Please design the input pinion for the robot's vertical axis. It sits on the servomotor's shaft and drives the three input gears of a bought reducer.

All distances run from the motor's mounting face along the shaft.
- Motor shaft: 38 mm diameter, 42 mm long, with a 10 mm key.
- Reducer gears: 68 teeth, module 2, 20°, centres 85 mm from the motor's axis, teeth from 150 to 167.
- The passage through the reducer is 68 mm wide from 30 to 147. A wall closes it at 170.

The motor gives up to 90 Nm at peak, reverses constantly and turns at up to 3,000 rpm. The teeth run in oil. 1,500 pieces a year.

The centre distance settles the teeth: 85 mm at module 2 with a 68-tooth gear leaves 17. They run from 148 to 168.5, so they cover the gears' full width and stop 1.5 mm short of the wall.

The teeth reverse under load all day, so I choose 16MnCr5, turned, hobbed and case-hardened at the teeth. Behind them a 28.6 mm neck, just under the 29 mm root circle, lets the hob run out. It is the slimmest section, and at 90 Nm it sees 16 × 90,000 / (π × 28.6³) = 20 MPa in torsion. A 38 mm stem bridges the distance to the motor.

The hub is 62 mm across, which leaves 3 mm a side in the passage. Its bore ends in a 46 mm relief groove, where the keyway tool runs out. The keyway is 0.08 mm wider than the key, so an M8 set screw locks the hub against working loose.

The model, in CadQuery:

```python
"""A1 pinion."""

import math
import cadquery as cq

KEYWAY_PLAY = 0.08  # on the width of a hub's keyway for a motor's key: DIN 6885, fit D10; a set screw locks each such hub
MOTOR_SHAFT, MOTOR_SHAFT_LENGTH, MOTOR_KEY = 38, 42, 10  # with a short shaft, to order
MOTOR_KEYWAY = 3.3
GEAR_SEAT = 90
MODULE = 2
PINION_TEETH = 17
CRANK_ROOM = 23
A1_FACE = 207  # the reducer's carrier on the pedestal
PLATE_Z = A1_FACE + GEAR_SEAT
A1_MOTOR_Z = PLATE_Z + 80
PINION_BORE, BACKLASH, HOB_RUN_OUT = MOTOR_SHAFT_LENGTH + 1, 0.1, 17
RELIEF_D, RELIEF_START = 46, PINION_BORE - 6
SCREW_D, SCREW_Z = 8, 24
REACH, STEM = A1_MOTOR_Z - A1_FACE, 38


def polar(radius, angle):
    return radius * math.cos(math.radians(angle)), radius * math.sin(math.radians(angle))


def flank(module, teeth, radius, backlash):
    """Half the angle that an involute tooth takes up at a radius."""
    involute = lambda a: math.tan(a) - a
    base = module * teeth / 2 * math.cos(math.radians(20))
    return math.degrees((math.pi / 2 - backlash / module) / teeth + involute(math.radians(20)) - involute(math.acos(min(base / radius, 1))))


def tooth_gaps(module, teeth, backlash, start, end):
    """The room around involute teeth, the first one's middle on +x."""
    radii = [module * (teeth / 2 + h) for h in (-1.25, 0, 1)]
    flanks = [
        [polar(r, 360 * k / teeth + side * flank(module, teeth, r, backlash)) for r in radii[::-side]]
        for k in range(teeth)
        for side in (-1, 1)
    ]
    gaps = cq.Workplane("XY").workplane(offset=start).circle(module * (teeth / 2 + 1.5))
    gaps = gaps.moveTo(*flanks[0][0]).threePointArc(*flanks[0][1:])
    for near, middle, far in flanks[1:]:
        gaps = gaps.lineTo(*near).threePointArc(middle, far)
    return gaps.close().extrude(end - start)


first, last = REACH - CRANK_ROOM + 1, REACH - 1.5
bore, tip, neck = MOTOR_SHAFT / 2, MODULE * (PINION_TEETH / 2 + 1), MODULE * (PINION_TEETH / 2 - 1.25) - 0.2
hub_end = PINION_BORE + 12

profile = [
    (bore, 6.5), (bore + 0.5, 6), (30, 6), (31, 7), (31, hub_end - 2), (29, hub_end),
    (STEM / 2, hub_end), (STEM / 2, first - HOB_RUN_OUT - 2),
    (neck, first - HOB_RUN_OUT), (neck, first), (tip, first), (tip, last - 1), (tip - 1, last), (0, last),
    (0, PINION_BORE), (bore, PINION_BORE),
]
pinion = cq.Workplane("XZ").polyline(profile).close().revolve(360, (0, 0), (0, 1))
pinion = pinion.cut(tooth_gaps(MODULE, PINION_TEETH, BACKLASH, first - 1, last + 1))

# a groove inside the bore, for a broach to run out in
relief = cq.Workplane("XY").workplane(offset=RELIEF_START).circle(RELIEF_D / 2).extrude(PINION_BORE - RELIEF_START)
pinion = pinion.cut(relief)

keyway = cq.Workplane("XY").box(
    bore + MOTOR_KEYWAY, MOTOR_KEY + KEYWAY_PLAY, RELIEF_START, centered=(False, True, False)
)
pinion = pinion.cut(keyway)

# the set screw's hole, from the bore out through the hub's -x side
screw = cq.Workplane("YZ", origin=(0, 0, SCREW_Z)).circle(SCREW_D / 2).extrude(-32)
pinion = pinion.cut(screw)

result = pinion
```
